This cross-member spans an aisle between shelving racks and holds up one end of a lighting beam. Take its middle as datum. It rests on two posts whose axes stand 15 mm outside the aisle's edges. Each post has a level head plate, 40 mm wide, reaching 50 mm outward from the axis, with M8 bolts on the axis and 35 mm further out. Aisles are 800, 1,000 or 1,200 mm wide, and moving one post alone must give 900 and 1,100 mm. Each post may be 5 mm out of place. The beam hangs at the aisle's middle from one M6 bolt, with up to 310 N. All bolts go in and are turned from above; the M8 washers are 18 mm across. At the 800 mm setting nothing may reach beyond 700 mm from the middle. Volume is 10,000 a year, for dry rooms.

At the widest setting the posts' axes are 1,230 mm apart, so 310 N at the middle makes 95 N m. A lipped channel, 40 x 40 x 1.5 mm in S235 with 8 mm lips, takes this at about 60 MPa. It lies open side up: the floor is flat on the head plates, and the 24 mm opening admits bolts and a socket.

Slots in pairs at 415 and 450, 515 and 550, and 615 and 650 mm from the middle give the three even widths. They are 9 x 20 mm, so a bolt moves 6 mm either way. With one post moved, the aisle's middle shifts 50 mm, hence three 7 mm hanging holes 50 mm apart.

The outermost head plate ends at 665 mm. A length of 1,350 mm covers it with adjustment and stays inside 700 mm.

The holes are punched in the coil before roll forming, well clear of the bends. The tie is then cut off and powder coated.

The part in FreeCAD (millimetres):

```python
"""Tie."""

import FreeCAD as App
import Part
from FreeCAD import Vector

CLEAR_M6, CLEAR_M8 = 7, 9
SECTION, SECTION_LIP = 40, 8
SECTION_T = 1.5
TIE_L = 1350
AISLES = (800, 1000, 1200)  # a pair of slots at each end for each width, with the tabs turned outward
TIE_SLOT_L = 20
HANGER_PITCH = 50  # side holes centre the light in aisles of 900 and 1100
TAB_PITCH = 35  # between the two bolts of a post's head plate
BRACKET_R = 5  # the post, of the tie's own section, overhangs the aisle's edge by this much
RACK_FACE = SECTION / 2 - BRACKET_R  # post's axis to the aisle's edge
TAB_HOLES = [(0, 0), (TAB_PITCH, 0)]
TIE_SLOTS = [(side * (aisle / 2 + RACK_FACE + x), 0) for side in (-1, 1) for aisle in AISLES for x, _ in TAB_HOLES]
TIE_HOLES = [(k * HANGER_PITCH, 0) for k in (-1, 0, 1)]


def rounded_bar(length, width, height, radius, z):
    """Along x, centred on it, bottom at z, with its long edges rounded."""
    bar = Part.makeBox(length, width, height, Vector(-length / 2, -width / 2, z))
    edges = [e for e in bar.Edges if abs(e.tangentAt(e.FirstParameter).x) > 0.99]
    return bar.makeFillet(radius, edges)


def lipped_channel(length, width, height, lip, t):
    """Along x, floor on z = 0, open upward; inside radii of one thickness."""
    outer = rounded_bar(length, width, height, 2 * t, 0)
    inner = rounded_bar(length, width - 2 * t, height - 2 * t, t, t)
    opening = Part.makeBox(
        length, width - 2 * lip, height / 2, Vector(-length / 2, -width / 2 + lip, height / 2)
    )
    return outer.cut(inner).cut(opening)


def slot(x, y, length, width, height):
    """Along x, centred on (x, y), rising from z = 0; length is over the round ends."""
    r = width / 2
    c = length / 2 - r
    a, b = Vector(x - c, y - r, 0), Vector(x + c, y - r, 0)
    d, e = Vector(x + c, y + r, 0), Vector(x - c, y + r, 0)
    wire = Part.Wire([
        Part.LineSegment(a, b).toShape(),
        Part.Arc(b, Vector(x + c + r, y, 0), d).toShape(),
        Part.LineSegment(d, e).toShape(),
        Part.Arc(e, Vector(x - c - r, y, 0), a).toShape(),
    ])
    return Part.Face(wire).extrude(Vector(0, 0, height))


slots = [slot(x, y, TIE_SLOT_L, CLEAR_M8, SECTION_T) for x, y in TIE_SLOTS]
holes = [Part.makeCylinder(CLEAR_M6 / 2, SECTION_T, Vector(x, y, 0)) for x, y in TIE_HOLES]

tie = lipped_channel(TIE_L, SECTION, SECTION, SECTION_LIP, SECTION_T).cut(slots + holes)

result = tie.removeSplitter()
Part.show(result)
```
